The frame of a carriage seat is a rectangle of four members in one plane, and this is the long one, at front and back. The short members are 40 mm square, with their centrelines 1220 mm apart, and the corners should look closed and flush from outside. A 12 mm plywood deck lies on top and is held by M5 countersunk screws at the middle and 500 mm to each side of it. No nuts may stick out underneath. If two people perch on the front edge, this piece carries the whole 3 kN, spread along it. Rain reaches it. The yearly need is 6.

Steel box tube of 40 x 40 x 5 mm, the same outside size as the short members, can be mitred at 45 degrees at both ends. That closes the corners without caps. It is sawn to 1220 mm on its axis.

Spread over that span, 3 kN gives 458 Nm in the middle, where a screw hole also weakens the top. That comes to about 83 MPa, so strength would allow a thinner wall. The wall is 5 mm for the screws: without nuts they need a thread in the tube, and 5 mm holds about six turns of M5. The three holes go through the top wall only. They are drilled and tapped once the frame is welded, so that welding can't pull them out of line with the deck.

CAD program (FreeCAD, mm):

```python
"""Seat rail."""

from math import radians, tan

import FreeCAD as App
import Part
from FreeCAD import Vector

M5 = 5
MITRED = (45, 45)
RAIL_Y = 610
SEAT_TUBE = (40, 40, 5)
DECK_SCREW_Y = (-500, 0, 500)


def rounded_bar(width, height, length, radius):
    """Along z, centred, with its long edges rounded."""
    bar = Part.makeBox(width, height, length, Vector(-width / 2, -height / 2, -length / 2))
    long_edges = [e for e in bar.Edges if abs(e.tangentAt(e.FirstParameter).z) > 0.9]
    return bar.makeFillet(radius, long_edges)


def box_tube(tube, length, mitres=(0, 0)):
    """Along z, centred; length is on its axis, and positive mitres shorten the +x side."""
    width, height, wall = tube
    full = length + 2 * width
    outer = rounded_bar(width, height, full, 2 * wall)
    inner = rounded_bar(width - 2 * wall, height - 2 * wall, full, wall)
    low, high = (width * tan(radians(mitre)) for mitre in mitres)
    points = [
        Vector(-width, -height, -length / 2 - low),
        Vector(width, -height, -length / 2 + low),
        Vector(width, -height, length / 2 - high),
        Vector(-width, -height, length / 2 + high),
    ]
    side = Part.Face(Part.makePolygon(points + points[:1])).extrude(Vector(0, 2 * height, 0))
    return outer.cut(inner).common(side)


blank = box_tube(SEAT_TUBE, 2 * RAIL_Y, MITRED)
diameter = M5
depth = SEAT_TUBE[2]

holes = [
    Part.makeCylinder(diameter / 2, depth, Vector(0, SEAT_TUBE[1] / 2, y), Vector(0, -1, 0))
    for y in DECK_SCREW_Y
]

result = blank.cut(holes)
Part.show(result)
```
